- Hinge post for the folding carrying handle of a 33.6 kg wall-hung inverter. Two posts, 100 mm apart, hold each handle.
- The handle is an 8 mm rod. Each leg ends 3.5 mm past its pivot, with a 2 mm chamfer round the end, and has a 3.3 mm cross hole for a 3×14 mm coiled spring pin.
- Pivot axis: parallel to the housing's wall, 8.5 mm outside its outer face.
- The handle swings 90°, from flat along the wall to square out from it, and must stop at both ends.
- The grip's centre is 30 mm from the pivot. If one carrier slips, one handle takes all 330 N, along the pivot axis: 165 N for each post.
- The wall is 2 mm aluminium with an 8.3 mm hole. A bonded sealing washer, 14 mm across and 1 mm thick, lies on it.
- Outdoors, IP65 at the wall. 80,000 a year.

The two posts stand in line with the load, so they take the handle's tilt as a pair: 330 x 30 / 100 = 99 N pulls the lower post outward and presses the upper one inward. Each post also takes 165 N at its pivot, 8.5 mm from the wall: 165 x 8.5 = 1.4 N m. Whether the 2 mm wall bears that has to be tested.

I turn the post from 303 stainless bar, which resists weather and cuts freely. The head is 15 mm across, so it covers the whole 14 mm seal. A slot 8.6 mm wide takes the rod with 0.3 mm a side and leaves cheeks of 3.2 mm. It is open at the top and on one side only. The closed, round end ties the cheeks together and stops the raised handle; the slot's floor, 4.3 mm under the pivot, stops the folded one.

The 3 mm cross hole grips the spring pin, while the rod turns on it in its larger eye.

The M8 stem is 16 mm long. Seal, wall, washer and lock nut take 1 + 2 + 1.6 + 9.2 = 13.8 mm, so the nut's locking ring is fully engaged.

CAD program (FreeCAD, mm):

```python
"""Handle post. The slot's floor stops the folded handle, its round end the raised one.

z = 0 is the head's underside, which lies on the sealing washer, 1 mm outside the wall's outer face; z points away from the wall.
"""

import FreeCAD as App
import Part
from FreeCAD import Vector

POST_D, POST_H, PIVOT_H, POST_SLOT, POST_THREAD, POST_STEM = 15, 12.5, 7.5, 8.6, 8, 16
PIN_D = 3


def shank(d, length):
    rod = Part.makeCylinder(d / 2, length, Vector(0, 0, -length))
    end = [e for e in rod.Edges if abs(e.CenterOfMass.z + length) < 0.01]
    return rod.makeChamfer(min(0.12 * d, 0.6), end)


post = Part.makeCylinder(POST_D / 2, POST_H)
rim = [e for e in post.Edges if abs(e.CenterOfMass.z - POST_H) < 0.01]
post = post.makeChamfer(1, rim)
post = post.fuse(shank(POST_THREAD, POST_STEM)).removeSplitter()

r = POST_SLOT / 2
floor = PIVOT_H - r
a, b = Vector(0, r, floor), Vector(0, -r, floor)
sides = Part.makePolygon([b, Vector(POST_D, -r, floor), Vector(POST_D, r, floor), a])
round_end = Part.Arc(a, Vector(-r, 0, floor), b).toShape()
slot = Part.Face(Part.Wire(sides.Edges + [round_end])).extrude(Vector(0, 0, POST_H))
post = post.cut(slot)

pin = Part.makeCylinder(PIN_D / 2, 2 * POST_D, Vector(0, -POST_D, PIVOT_H), Vector(0, 1, 0))
post = post.cut(pin).removeSplitter()

result = post
Part.show(result)
```
